Closes a servo's gear room, mounts the servo and holds three shafts' upper ends. Datum: mounting face z = 0, body centre.

- Body 40.5 x 20, R1. Bracket: M4 screws at 49 x 10, up to 82 N each.
- Output, x = 10.1: shaft 6; bearing 13 x 3.5 from z = 8.9, 325 N; O-ring 6 x 1 above; wheel 17.4 across, z 0.6 to 5.6. Horn above z = 15.
- Bushes 5.04 across the knurl, 3 long, pressed in from z = 9.1: x = -0.9 (330 N) and x = -9.6 (150 N). Wheel 15 across at x = -0.9, up to z = 8.7.
- Stands on a metal deck at z = -1.7, in its four corner steps: outside their faces at x = ±15.6, y = ±5.39, and inside the middle case's opening, 39.1 x 18.6, R1.6, whose rim ends at z = -0.1.
- Four 2 mm thread-forming screws from below, 35.7 x 15.2, ending at z = 6.4.
- Label 10 x 15.2 at x = -7.7.
- Dust, 75 °C; 20,000 yearly.

The busiest bush presses on its seat with 330 / (5 x 2.7) = 24 MPa in a warm case, so the cover is glass-filled nylon, PA6-GF30. It is moulded in a straight-opening tool with 0.6 degrees of draft.

The bush seats end at z = 12.1, only 0.4 below the plain roof at 12.5. A raised field of 0.7 brings that to 1.1 and gives the label a flat place. A boss to 14.8 covers the O-ring's gland, 7.6 across, which squeezes the cord by 19%.

Walls are 1.2, eased to 1.0 round the output wheel for running room. A web ties the bush bosses to the bearing's ring. The ears are 2.5 thick, each with a rib into the body, and their holes are slotted to the tip.

Four corner pillars take the screws and run on as feet. These fit the steps within about 0.01 to 0.03 a side across, but 0.05 or more lengthwise, where the nylon changes size most.

The feet also hold the wall 0.1 above the middle case's rim, so that the screws clamp the deck. Left open, this slit lets dust into the gears all round, so a thin bead of polyurethane sealant goes on the rim, which is 0.7 wide, before the cover is closed. The screws are tightened before it sets, so that the feet still reach the deck, and what squeezes out under the ears is wiped off, because they must lie flat on the bracket. Whoever opens the gear room later has to cut the bead and lay a new one. Silicone will not do: its vapour fouls the brushes of the servo's motor.

CAD program (build123d, mm):

```python
"""Top cover."""

import math
from collections import namedtuple
from build123d import *

CASE_L, CASE_W, CASE_R = 40.5, 20, 1
BOTTOM_H, MIDDLE_H, TOP_H = 7.2, 19.4, 12.5
NIP = 0.1  # the upper seam stays open by this, so that the screws clamp the deck between top cover and middle case; sealant fills it
MIDDLE_Z = BOTTOM_H
TOP_Z = MIDDLE_Z + MIDDLE_H + NIP
DRAFT = 0.6  # degrees
EDGE_R, SMALL_R = 0.4, 0.2
ROOM_R = 0.4  # where the walls meet floor and ceiling
SCREW_DX, SCREW_DY = 35.7, 15.2  # between the case screws
REBATE_L, REBATE_W, REBATE_R = 39.1, 18.6, 1.6  # in the middle case, for the deck and the top cover's feet
FIT = 0.2  # their play in it, across
Gear = namedtuple("Gear", "module teeth shift addendum", defaults=[1])
WHEEL_1 = Gear(0.3, 51, -0.5)
PINION_1 = Gear(0.3, 15, 0.75, 0.8)
PINION_2, WHEEL_3 = Gear(0.3, 9, 0.5, 0.85), Gear(0.3, 49, -0.5)
PINION_3, OUTPUT_WHEEL = Gear(0.5, 10, 0.5, 0.9), Gear(0.5, 34, -0.5, 0.9)
PLASTIC_PRESS = 0.04  # the bearing's seat is this much under size; the bushes are themselves this much over
END_FLOAT = 0.2  # of each gear; gears 1 and 3 share theirs
BREAK = 0.1  # chamfer on small turned edges
LEAD_IN = 0.3


def centres(pinion, wheel):
    return pinion.module * (pinion.teeth + wheel.teeth) / 2


OUTPUT_X = 10.1
CENTRE_X = OUTPUT_X - centres(PINION_3, OUTPUT_WHEEL)  # gears 1 and 3
FAR_X = CENTRE_X - centres(PINION_2, WHEEL_3)  # gear 2
Bush = namedtuple("Bush", "bore outside length thrust_d")  # bore: H7; length: in its seat; thrust_d: its flange or nose
CENTRE_BUSH = Bush(2.5, 5, 3, 4)
FAR_BUSH = Bush(2, 5, 3, 3)
THRUST_T = 0.3  # each stands this far out of its seat
DECK_Z = 21.8
DECK_T = 3.2
RECESS_FLOOR = 1.8
JOURNAL_SHOULDER_H = 3.6
Compounded = namedtuple("Compounded", "pinion wheel length spigot_d spigot_l pilot_d")
GEAR_1 = Compounded(PINION_1, WHEEL_1, 3, 5, 1.1, 4.5)
GEAR_3 = Compounded(PINION_3, WHEEL_3, 8.1, 5.7, 2.9, 4.8)
THRUST_NOSE_H = 0.3
GEAR_1_Z = DECK_Z + RECESS_FLOOR + THRUST_T
GEAR_3_TOP = GEAR_1_Z + GEAR_1.length + THRUST_NOSE_H + GEAR_3.length
COVER_BUSH_Z = GEAR_3_TOP + END_FLOAT
Bearing = namedtuple("Bearing", "bore outside width")
BEARING = Bearing(6, 13, 3.5)
SEAT_D = BEARING.outside - PLASTIC_PRESS
RELIEF_D, RELIEF_T = 11.4, 0.3  # behind each bearing, so that only its outer ring lands
OUTPUT_Z = DECK_Z + JOURNAL_SHOULDER_H
NECK_TOP = 10
UPPER_BEARING_Z = OUTPUT_Z + NECK_TOP + END_FLOAT
FLANGE_L, FLANGE_T, FLANGE_R = 54.6, 2.5, 2
MOUNT_DX, MOUNT_DY, MOUNT_D, MOUNT_SLOT = 49, 10, 4.5, 2.6  # standard servo bracket, M4 screws
RIB_W, RIB_H, RIB_L = 1.5, 2, 6
FIELD_W, FIELD_H, FIELD_SLOPE, FIELD_END, FIELD_R = 16.8, 0.7, 0.5, -17.5, 2.5  # the raised field on the roof
BOSS_D, BOSS_EDGE, BOSS_H, BOSS_FLAT, SHAFT_HOLE = 13.4, 14.5, 14.8, 8, 6.5
TOP_WALL, CEILING = 1.2, 11.5
TOP_PILLAR, SCREW_PILOT, SCREW_PILOT_L = 4.6, 1.7, 11.3
FOOT_H, FOOT_BEND = TOP_Z - DECK_Z - DECK_T, 1.05  # each pillar runs on below the seam, as an angle round its screw, and stands on the deck
WHEEL_ROOM_D, WHEEL_ROOM_H = 18, 6.5  # the walls are eased round the output wheel
SEAT_RING_D, BUSH_BOSS_D, WEB_W = 15.4, 7.6, 4.5
GLAND_D, GLAND_H = 7.6, 1.3  # for the shaft's O-ring, squeezed 19%
CASE_SCREW_D = 2
UP = (Align.CENTER, Align.CENTER, Align.MIN)


def section(points):
    """Half the section of a round piece, from (radius, height) points."""
    with BuildSketch(Plane.XZ) as half:
        Polygon(*points, align=None)
    return half.sketch


def cover_room(wall, pillar, depth):
    """The drafted room in a cover, from its mouth up; its four corners are filled for the case screws."""
    length, width = CASE_L - 2 * wall, CASE_W - 2 * wall
    with BuildPart() as room:
        with BuildSketch() as mouth:
            Rectangle(length, width)
            with GridLocations(CASE_L, CASE_W, 2, 2):
                RectangleRounded(2 * pillar, 2 * pillar, pillar / 2, mode=Mode.SUBTRACT)
            fillet([v for v in mouth.vertices() if abs(v.X) > length / 2 - 0.01 or abs(v.Y) > width / 2 - 0.01], ROOM_R + 2 * BREAK)
        extrude(amount=depth)
        draft(room.faces().sort_by(Axis.Z)[1:-1], Plane.XY, DRAFT)
        fillet(room.faces().sort_by(Axis.Z)[-1].edges(), ROOM_R)
    return room.part


def flanges():
    """Both flanges as one plate, with their slotted holes and rounded upper edges."""
    with BuildPart() as plate:
        with BuildSketch():
            RectangleRounded(FLANGE_L, CASE_W, FLANGE_R)
        extrude(amount=FLANGE_T, taper=DRAFT)
        with BuildSketch():
            with GridLocations(MOUNT_DX, MOUNT_DY, 2, 2):
                Circle(MOUNT_D / 2)
            with GridLocations(MOUNT_DX + MOUNT_D, MOUNT_DY, 2, 2):
                Rectangle(MOUNT_D, MOUNT_SLOT)
        extrude(amount=FLANGE_T, mode=Mode.SUBTRACT)
        fillet(plate.edges().group_by(Axis.Z)[-1], SMALL_R)
    return plate.part


def flange_blends():
    """The blend at each flange's root, which runs on round the corners of the body."""
    with BuildPart() as blends:
        with BuildSketch():
            RectangleRounded(CASE_L, CASE_W, CASE_R)
        extrude(amount=2 * FLANGE_T, taper=DRAFT)
        Box(CASE_L + 3 * EDGE_R, CASE_W + 3 * EDGE_R, FLANGE_T, align=UP)
        fillet(blends.faces().filter_by(Plane.XY).sort_by(Axis.Z)[1].inner_wires()[0].edges(), EDGE_R)
        Box(FLANGE_L, CASE_W - 3 * SMALL_R, 2 * FLANGE_T, align=UP, mode=Mode.INTERSECT)
    return blends.part


def flange_ribs():
    """A wedge on each flange, blended into it along both sides."""
    with BuildPart() as ribs:
        with BuildSketch(Plane.YZ) as across:
            Rectangle(RIB_W, FLANGE_T + RIB_H, align=(Align.CENTER, Align.MIN))
            Rectangle(RIB_W + 3 * SMALL_R, FLANGE_T, align=(Align.CENTER, Align.MIN))
            fillet(across.vertices().group_by(Axis.Y)[1].sort_by(Axis.X)[1:3], SMALL_R)
        extrude(amount=FLANGE_L / 2, both=True)
        with BuildSketch(Plane.XZ):
            root, tip = CASE_L / 2 - EDGE_R, CASE_L / 2 + RIB_L
            Polygon((root, FLANGE_T / 2), (tip, FLANGE_T / 2), (tip, FLANGE_T), (root, FLANGE_T + RIB_H), align=None)
            mirror(about=Plane.YZ)
        extrude(amount=RIB_W, both=True, mode=Mode.INTERSECT)
    return ribs.part


def screw_notches(radius):
    """The four corners, cut away round the case screws."""
    with BuildSketch() as notches:
        with GridLocations(CASE_L, CASE_W, 2, 2):
            RectangleRounded(CASE_L - SCREW_DX + 2 * radius, CASE_W - SCREW_DY + 2 * radius, radius)
    return notches.sketch


def cover_feet():
    """The four pillars below the seam, each with a lead-in on the faces that the deck locates."""
    with BuildPart() as pillar:
        with BuildSketch():
            RectangleRounded(2 * TOP_PILLAR, 2 * TOP_PILLAR, TOP_PILLAR / 2)
        extrude(amount=-FOOT_H, taper=DRAFT)
        chamfer(pillar.edges().group_by(Axis.Z)[0], 2 * BREAK)
    with BuildPart() as feet:
        with GridLocations(CASE_L, CASE_W, 2, 2):
            add(pillar.part)
        with BuildSketch():
            RectangleRounded(REBATE_L - FIT, REBATE_W - FIT, REBATE_R)
        extrude(amount=-FOOT_H, taper=2 * DRAFT, mode=Mode.INTERSECT)
        with BuildSketch():
            add(screw_notches(FOOT_BEND))
            with Locations((OUTPUT_X, 0)):
                Circle(WHEEL_ROOM_D / 2)
        extrude(amount=-FOOT_H, mode=Mode.SUBTRACT)
    return feet.part


lean = math.tan(math.radians(DRAFT))
boss_z, seat_top = COVER_BUSH_Z + THRUST_T - TOP_Z, UPPER_BEARING_Z + BEARING.width - TOP_Z
output_axis = Axis((OUTPUT_X, 0, 0), (0, 0, 1))
with BuildPart() as cover:
    with BuildSketch():
        RectangleRounded(CASE_L, CASE_W, CASE_R)
    extrude(amount=TOP_H, taper=DRAFT)
    fillet(cover.edges().group_by(Axis.Z)[-1], EDGE_R)

    # Raised field and shaft boss, each blended into what it stands on
    with BuildSketch(Plane.XY.offset(TOP_H)):
        with BuildLine():
            half = FIELD_W / 2
            FilletPolyline((OUTPUT_X, half), (FIELD_END, half), (FIELD_END, -half), (OUTPUT_X, -half), radius=FIELD_R)
            CenterArc((OUTPUT_X, 0), half, -90, 180)
        make_face()
    extrude(amount=FIELD_H, taper=math.degrees(math.atan(FIELD_SLOPE / FIELD_H)))
    roof, field = cover.faces().filter_by(Plane.XY).sort_by(Axis.Z)[-2:]
    fillet([*roof.inner_wires()[0].edges(), *field.edges()], EDGE_R)
    boss = section([(0, TOP_H), (BOSS_D / 2, TOP_H), (BOSS_D / 2 - 0.05, BOSS_EDGE - 0.2), (BOSS_D / 2 - 0.3, BOSS_EDGE), (BOSS_FLAT / 2, BOSS_H), (0, BOSS_H)])
    revolve(Pos(OUTPUT_X, 0) * boss, output_axis)
    fillet(cover.faces().filter_by(Plane.XY).sort_by(Axis.Z)[-2].inner_wires()[0].edges(), EDGE_R)

    add(flanges())
    add(flange_blends())
    add(flange_ribs())

    # Gear room, with the bearing's seat and the bosses for two bushes
    add(cover_room(TOP_WALL, TOP_PILLAR, CEILING), mode=Mode.SUBTRACT)
    room_r = WHEEL_ROOM_D / 2
    eased = section([(0, 0), (room_r, 0), (room_r - WHEEL_ROOM_H * lean, WHEEL_ROOM_H), (room_r - 1, WHEEL_ROOM_H + 1), (0, WHEEL_ROOM_H + 1)])
    revolve(Pos(OUTPUT_X, 0) * eased, output_axis, mode=Mode.SUBTRACT)
    with BuildSketch(Plane.XY.offset(boss_z)):
        with Locations((OUTPUT_X, 0)):
            Circle(SEAT_RING_D / 2)
        with Locations((CENTRE_X, 0), (FAR_X, 0)):
            Circle(BUSH_BOSS_D / 2)
        with Locations(((OUTPUT_X + FAR_X) / 2, 0)):
            Rectangle(OUTPUT_X - FAR_X, WEB_W)
    extrude(amount=CEILING - boss_z)
    seat_r, relief_top = SEAT_D / 2, seat_top + RELIEF_T
    bore = section([
        (0, boss_z), (seat_r + LEAD_IN, boss_z), (seat_r, boss_z + LEAD_IN), (seat_r, seat_top), (RELIEF_D / 2, seat_top), (RELIEF_D / 2, relief_top),
        (GLAND_D / 2 + BREAK, relief_top), (GLAND_D / 2, relief_top + BREAK),
        (GLAND_D / 2, seat_top + GLAND_H), (SHAFT_HOLE / 2, seat_top + GLAND_H), (SHAFT_HOLE / 2, BOSS_H), (0, BOSS_H),
    ])
    revolve(Pos(OUTPUT_X, 0) * bore, output_axis, mode=Mode.SUBTRACT)
    for x, bush in ((CENTRE_X, CENTRE_BUSH), (FAR_X, FAR_BUSH)):
        with Locations((x, 0, boss_z)):
            Cylinder(bush.outside / 2, bush.length, align=UP, mode=Mode.SUBTRACT)
            Cone(bush.outside / 2 + 2 * BREAK, bush.outside / 2 - BREAK, 3 * BREAK, align=UP, mode=Mode.SUBTRACT)

    # Feet, and the holes in which the case screws form their threads
    add(cover_feet())
    with GridLocations(SCREW_DX, SCREW_DY, 2, 2):
        Cone(SCREW_PILOT / 2, SCREW_PILOT / 2 - SCREW_PILOT_L * lean, SCREW_PILOT_L, align=UP, mode=Mode.SUBTRACT)
        Cone(CASE_SCREW_D / 2, SCREW_PILOT / 2 - BREAK, LEAD_IN, align=UP, mode=Mode.SUBTRACT)

result = cover.part
```
